Datum: face of the bearing block at the end of a robot's arm; x along the screw axis toward the motor.
- Encloses the shaft coupling and holds the motor plate in line with the screw.
- Block side: a round retainer, 38 mm nominal diameter, stands out to x = 4.7.
- Motor plate: starts at x = 52, with a 2 mm spigot for a 38 mm bore.
- Four M4 screws pass through at ±9 mm vertically and ±21 mm horizontally.
- Coupling: 25 mm diameter, from x = 23. Its M3 clamp screw at x = 27.5 lies 8 mm to the mounting side of the axis and is turned from above with a 2.5 mm key.
- Load: a 0.52 kg motor and 0.96 N m.
- Chips should be kept off the coupling as far as the key's access allows; 200 a year.

Retainer and spigot both ask for 38 mm, so one straight bore does both jobs and keeps them on one axis. The part is milled from 6061 square bar, 52 mm long, bored through, and anodised black. Lead-ins of 0.5 mm at both mouths help the fits start. The coupling has 6.5 mm of room all round.

The outside is 52 mm square. The through holes come within 1.6 mm of the bore and 2.7 mm of the outer faces, so a smaller square would leave little wall there. The load is light, and the clamped end faces carry it.

A single 7 mm hole in the upper side, at x = 27.5 and 8 mm off the axis, admits the key. It faces up, and left open it would let chips less than 7 mm across fall onto the coupling, and dust with them. So a bought 7 mm push-in plug of soft polyethylene closes it once the screw is tight, and its head lets it be prised out again. The wall is at least 7.5 mm thick there, so a stem of at most 7 mm ends inside it, clear of the turning coupling. A larger window would need a lid. The coupling's other screw is tightened on the motor before fitting, so it needs no hole.

The model, in build123d:

```python
"""Y housing. The origin lies on the screw axis at the bearing block's face; +y is up, and -z points to the mounting side."""

import math
from collections import namedtuple
from types import SimpleNamespace as Sizes
from build123d import *

PITCH = {3: 0.5, 4: 0.7, 5: 0.8, 6: 1.0, 8: 1.25}
CLEARANCE = {3: 3.4, 4: 4.5, 5: 5.5, 6: 6.6, 8: 9}
COUNTERBORE = {3: 6, 4: 8, 5: 9.5, 6: 11}
DRILL_POINT = 140
DOWEL_PILOT = 3.8
DOWEL_SLOT = 6  # length of the oblong hole that takes the second dowel of a pair
LEAD_IN = 0.5  # chamfer on seats and spigots
KEY_HOLE = {3: 7, 4: 8}
LID = Sizes(length=48, width=50, t=1.5, corner=6, play=1, window=(34, 32), screws=(19, 20))
MOTOR_400 = Sizes(side=60, flange=7, length=118, rear=90, pilot=50, circle=70, bolt=5, screw=16, shaft=14, shaft_length=30,
                  rotor=30, leads=(34, 84), plugs=(99, 93), boss=((66, 82), (28, 43), (-18, 18)))  # 60 mm servo flange
MOTOR_100 = Sizes(side=40, flange=5, length=108, rear=80, pilot=30, circle=46, bolt=4, screw=12, shaft=8, shaft_length=25,
                  rotor=18, leads=(33, 74), plugs=(72, 70), boss=((58, 78), (-12, 12), (18, 27)))  # 40 mm servo flange
COUPLING_34 = Sizes(d=34, length=36, hub=12, screw_u=6, offset=11.5, seat=4.5, bolt=4, screw=12, torque=5)
COUPLING_25 = Sizes(d=25, length=30, hub=10, screw_u=4.5, offset=8, seat=3, bolt=3, screw=10, torque=2)
SCREW_16 = Sizes(d=16, lead=20, journal=12, end=10, tail=10, nut=28, nut_length=45, flange=48, flats=40, flange_t=10, circle=38,
                 angles=(0, 45, 135, 180, 225, 315), bolt=5, bolt_length=18, way=20, bearing=28, bearing_w=8, race=17,
                 shoulder=25, retainer=46, retainer_circle=36, spacer=16, lock=19, lock_t=8, idler="6000", idler_d=26, idler_w=8,
                 idler_race=15.1, idler_at=1, abutment=14, groove=7, clip=14, clip_t=0.9, pocket=13.5)  # DIN 69051 flange
SLIM_SCREW = dict(d=12, lead=10, tail=6, nut=22, nut_length=30, flange=36, flats=26, flange_t=6, circle=29, angles=(30, 150, 210, 330),
                  bolt=3, bolt_length=12, way=16, idler="696", idler_d=15, idler_w=5, idler_race=8.9, idler_at=3, abutment=8,
                  groove=4, clip=9, clip_t=0.7, pocket=12.5)
COLUMN_SCREW = Sizes(journal=10, end=8, bearing=26, bearing_w=8, race=15, shoulder=22, retainer=44, retainer_circle=34, spacer=14,
                     lock=16, lock_t=7, **SLIM_SCREW)  # shaft end of a size 10 support unit
ARM_SCREW = Sizes(journal=8, end=6, bearing=22, bearing_w=7, race=12.5, shoulder=19, retainer=38, retainer_circle=29, spacer=12,
                  lock=14, lock_t=6.5, **SLIM_SCREW)  # shaft end of a size 8 support unit
RAIL_15 = Sizes(w=15, h=12.5, pitch=60, sink=5.3, screw=14, block_w=34, block_h=24, under=4.5, across=26, bolt=4, thread=6)  # size 15 low guide
RAIL_W12 = Sizes(w=24, h=8.5, pitch=40, sink=4.5, screw=10, block_w=40, block_h=14, under=3.4, across=28, bolt=3, thread=3.6)  # size 12 wide guide
X = Sizes(name="X", length=910, home=795, stroke=(115, 815), run_out=(18, 18), width=135, wall=40, inside=50.5, floor=9, seat=7.5, cover=52, cover_t=2,
          top=65, slot=40, band=88, magnet=3, axis=44, carriage=150, neck=39, table=57, channel=45, deck=73.5, pads=80,
          pad_pitch=60, pad_bolt=6, cap=212, ramp=12, end_plate=15, block=23, step=20, ring=0, housing=56, motor_plate=12, heel=0,
          square=64, bore=46, ties=(27, 14), tie_sink=7, tie_thread=11, end_bolt=5, end_v=59, end_w=(7, 32),
          end_screws=((20, 5.5), (25, 8.5)), dowel_v=45, clamp_v=36, clamp_u=8, cover_screws=(33, 89, 288, 487, 686, 885),
          cover_bolt=(4, 10), rails=(-32, 32), rail_length=900, blocks=(-30, 30), block_length=57, block_holes=26, port=(-5, 0),
          mounts=(55, 255, 455, 655, 855), mount_v=58.5, mount_dowels=(155, 755), side=1, leads=-1, flag=20, flag_t=1.5,
          screw=SCREW_16, rail=RAIL_15, motor=MOTOR_400, coupling=COUPLING_34)
SLIM = dict(wall=30, floor=9, seat=8, cover_t=1.5, top=55, magnet=2, axis=36, deck=60, pads=68, pad_bolt=5, ramp=10, end_plate=14,
            dowel_v=15, rails=(0,), mount_v=16, flag=10.5, flag_t=1, rail=RAIL_W12)
Z = Sizes(name="Z", length=532, home=449, stroke=(99, 464), run_out=(16, 13), width=65, inside=21, tongue=21, cover=28, slot=19, band=44,
          carriage=100, neck=18, table=32, channel=23, pad_pitch=38, cap=150, block=36, step=18, ring=12, housing=35,
          motor_plate=19, heel=10, square=64, bore=48, ties=(14, 27), tie_sink=5, tie_thread=11, end_bolt=4, end_v=26.5, end_w=(6, 24),
          end_screws=((16, 5), (35, 8)), clamp_v=15, clamp_u=5.5, port=(0, 11),
          cover_screws=(20, 122, 237, 352, 467), cover_bolt=(3, 6), rail_length=520,
          blocks=(-27, 27), block_length=46, block_holes=15, mounts=(45, 170, 300, 430), mount_dowels=(80, 400), side=1,
          leads=1, screw=COLUMN_SCREW, motor=MOTOR_400, coupling=COUPLING_34, **SLIM)
Y = Sizes(name="Y", length=430, home=357, stroke=(64, 372), run_out=(13, 13), width=54, inside=21, tongue=19, cover=24, slot=11.5, band=33,
          carriage=80, neck=10.5, table=26, channel=17.5, pad_pitch=29, cap=122, block=22, step=13.5, ring=0, housing=52,
          motor_plate=16, heel=10, square=52, bore=38, ties=(9, 21), tie_sink=4.5, tie_thread=7.6, end_bolt=3, end_v=23, end_w=(5, 26),
          end_screws=((16, 4), (25, 3.5)), clamp_v=11, clamp_u=7.5, port=(-20, -6),
          cover_screws=(65, 180, 295, 410), cover_bolt=(3, 5), rail_length=420,
          blocks=(0,), block_length=60, block_holes=28, mounts=(85, 165, 310, 400), mount_dowels=(125, 355), side=-1,
          leads=-1, screw=ARM_SCREW, motor=MOTOR_100, coupling=COUPLING_25, **SLIM)
FOOT = Sizes(u=(-72, 78), v=(-58, 73), t=15, strip=18, play=0.5)  # play: between its raised strip and the column's shoe
LIFT = Sizes(length=110, v=(-36, 56), t=12, beam_u=20, beam_v=(-22, 42), dowel_v=(-8, 42), bracket_u=(-28, -7))
BEAM = Sizes(start=67, width=60, t=16, relief=(250, 330, 20, 6), earth=(303, 5))
COLUMN_X, COLUMN_Y, ARM_TIP_Y = 795, 22, 267
COLUMN_Z = X.pads + FOOT.t + Z.end_plate
ARM_X, ARM_Z = COLUMN_X - Z.pads - LIFT.t - BEAM.t, COLUMN_Z + Z.home
X.frame = Plane((X.end_plate, 0, 0), (1, 0, 0), (0, 0, 1))
Z.frame = Plane((COLUMN_X, COLUMN_Y, COLUMN_Z), (0, 0, 1), (-1, 0, 0))
Y.frame = Plane((ARM_X, ARM_TIP_Y, ARM_Z), (0, -1, 0), (-1, 0, 0))
UP = (0, 0, 1)
FORE = (1, 0, 0)
AFT = (-1, 0, 0)
LEFT = (0, 1, 0)
BELOW = (Align.CENTER, Align.CENTER, Align.MAX)
Holes = namedtuple("Holes", "kind size points way depth through sink spare slots edge", defaults=(False, 0, 0, (), 0))


def tapped(size, points, way, depth, through=False):
    return Holes("tap", size, points, way, depth, through)


def cleared(size, points, way, depth, sink=0, edge=0):
    return Holes("clear", size, points, way, depth, True, sink, edge=edge)


def pilot(holes):
    """The drill that goes first, and how deep its full diameter reaches."""
    if holes.kind == "tap":
        return holes.size - PITCH[holes.size], holes.depth + 3 * PITCH[holes.size]
    if holes.kind == "dowel":
        return DOWEL_PILOT, holes.depth + holes.spare
    return (holes.size if holes.kind == "plain" else CLEARANCE[holes.size]), holes.depth


def drill(patterns):
    """Cuts hole patterns into the part that is being built."""
    for holes in patterns:
        for middle, toward in holes.slots:
            with BuildSketch(Plane(middle, Vector(toward) - Vector(middle), holes.way)) as oblong:
                SlotOverall(DOWEL_SLOT, holes.size)
            extrude(oblong.sketch, -holes.depth, mode=Mode.SUBTRACT)
        if not holes.points:
            continue
        core, reach = pilot(holes)
        with Locations(*[Plane(point, z_dir=holes.way) for point in holes.points]):
            Cylinder(max(core, holes.size) / 2, holes.depth, align=BELOW, mode=Mode.SUBTRACT)
            if holes.kind == "sunk":
                Cone(holes.size / 2, 1.12 * holes.size + holes.sink, 0.62 * holes.size + holes.sink, align=BELOW, mode=Mode.SUBTRACT)
            elif holes.sink:
                mouth = COUNTERBORE[holes.size] / 2
                Cylinder(mouth, holes.sink, align=BELOW, mode=Mode.SUBTRACT)
                if holes.edge:
                    Cone(mouth, mouth + holes.edge, holes.edge, align=BELOW, mode=Mode.SUBTRACT)
            if not holes.through:
                Cylinder(core / 2, reach, align=BELOW, mode=Mode.SUBTRACT)
                with Locations((0, 0, -reach)):
                    Cone(0, core / 2, core / 2 / math.tan(math.radians(DRILL_POINT / 2)), align=BELOW, mode=Mode.SUBTRACT)


def slab(xs, ys, zs, mode=Mode.ADD):
    """A box between two limits on each axis."""
    with Locations((sum(xs) / 2, sum(ys) / 2, sum(zs) / 2)):
        Box(abs(xs[1] - xs[0]), abs(ys[1] - ys[0]), abs(zs[1] - zs[0]), mode=mode)


def seat(d, depth, at, way):
    """A bore with a lead-in at its mouth."""
    with Locations(Plane(at, z_dir=way)):
        Cylinder(d / 2, depth, align=BELOW, mode=Mode.SUBTRACT)
        Cone(d / 2, d / 2 + LEAD_IN, LEAD_IN, align=BELOW, mode=Mode.SUBTRACT)


def corners(a, b):
    return [(a, b), (-a, b), (-a, -b), (a, -b)]


def across(u, pairs, w0=0):
    return [(u, v, w0 + w) for v, w in pairs]


def motor_face(m):
    return m.length + m.block + m.ring + m.housing + m.motor_plate


def coupling_start(m):
    return motor_face(m) - m.motor.shaft_length + m.coupling.hub - m.coupling.length


def square_limits(m, length, heel=0):
    return (0, length), (-m.square / 2, m.square / 2), (-m.square / 2 - heel, m.square / 2)


def housing_holes(m):
    table = {"tie": cleared(4, across(m.housing, corners(*m.ties)), FORE, m.housing)}
    if m is X:
        table["lid"] = tapped(3, [(m.housing / 2 + u, v, m.square / 2 - LID.t) for u, v in corners(*LID.screws)], UP, 7.5)
    else:
        u = coupling_start(m) + m.coupling.screw_u - m.length - m.block - m.ring
        table["key"] = Holes("plain", KEY_HOLE[m.coupling.bolt], [(u, m.square / 2, -m.coupling.offset)], LEFT, m.square / 2 - 10, True)
    return table


m = Y

with BuildPart() as part:
    slab(*square_limits(m, m.housing))
    chamfer(part.edges().filter_by(Axis.X), 2)
    seat(m.bore, m.housing, (m.housing, 0, 0), FORE)
    seat(m.bore, LEAD_IN, (0, 0, 0), AFT)
    if m is X:
        top = Plane((m.housing / 2, 0, m.square / 2))
        with BuildSketch(top):
            RectangleRounded(LID.length + LID.play, LID.width + LID.play, LID.corner)
        extrude(amount=-LID.t, mode=Mode.SUBTRACT)
        with BuildSketch(top):
            RectangleRounded(*LID.window, LID.corner)
        extrude(amount=-m.square / 2, mode=Mode.SUBTRACT)
    drill(housing_holes(m).values())  # a push-in plug closes the key hole once the coupling is clamped

result = part.part
```
